- Joins two outlets on the lid of a resist bake chamber to one exhaust pipe. It draws 5 l/min of warm solvent fumes, evenly from both.
- Datum: the middle of the outlet block's rear face, at the height of the outlets' axes.
- Outlets: two sockets, 8.05 mm bore and 8 mm deep, 35 mm to each side.
- Exhaust pipe: 6 mm outside. It comes from the rear on the middle line and ends 34 mm behind the block.
- The fork rides on the lid, which moves 36 mm up and down. With the lid shut, a parked wafer lies 7.2 mm below the axes. The lid frame's top is 3 mm above them, and the outlet block's top 6 mm.
- It comes off with the lid and is washed to remove residue.
- 400 a year. Bending formers are fine; casting tools are not.

Both outlets should draw alike, so the fork is a symmetrical U with the exhaust pipe entering in its middle. The two ways are equally long.

It is one piece of 316 tube, 8 x 1 mm, bent twice. 316 resists the solvent fumes, and a smooth bore with round bends leaves few corners for residue and can be rinsed through. Each leg carries 41,700/28.3 = 1,470 mm/s, so little suction is lost.

The legs are 70 mm apart and go 8 mm into the sockets. Both bends have 16 mm radius, twice the tube's diameter, and need one former. The cross piece has its axis 32 mm behind the block, so the pipe's end passes through the wall and stands 1 mm inside the bore.

A 6 mm hole in the rear of the cross piece takes that pipe. The whole fork lies in one plane, 4 mm above and below the axes, which leaves 3.2 mm over a parked wafer.

CAD program (CadQuery, mm):

```python
"""Exhaust fork.

The brief's datum lies at x = 457, y = 0, z = 6. The rear is toward -x, and up is -z.
"""

import cadquery as cq

TUBE_D = 6
EXHAUST_X = (457, 479)
PIPE_Z, FORK_X, FORK_HALF, FORK_D, FORK_WALL, FORK_BEND, FORK_SOCKET = 6, 425, 35, 8, 1, 16, 8
FORK_END = EXHAUST_X[0] + FORK_SOCKET

fork_line = (
    cq.Workplane("XY", origin=(0, 0, PIPE_Z))
    .moveTo(FORK_END, -FORK_HALF)
    .lineTo(FORK_X + FORK_BEND, -FORK_HALF)
    .tangentArcPoint((FORK_X, -FORK_HALF + FORK_BEND), relative=False)
    .lineTo(FORK_X, FORK_HALF - FORK_BEND)
    .tangentArcPoint((FORK_X + FORK_BEND, FORK_HALF), relative=False)
    .lineTo(FORK_END, FORK_HALF)
)

fork = (
    cq.Workplane("YZ", origin=(FORK_END, -FORK_HALF, PIPE_Z))
    .circle(FORK_D / 2)
    .circle(FORK_D / 2 - FORK_WALL)
    .sweep(fork_line)
)

inlet = cq.Workplane("YZ", origin=(FORK_X, 0, PIPE_Z)).circle(TUBE_D / 2).extrude(-FORK_D)

result = fork.cut(inlet)
```
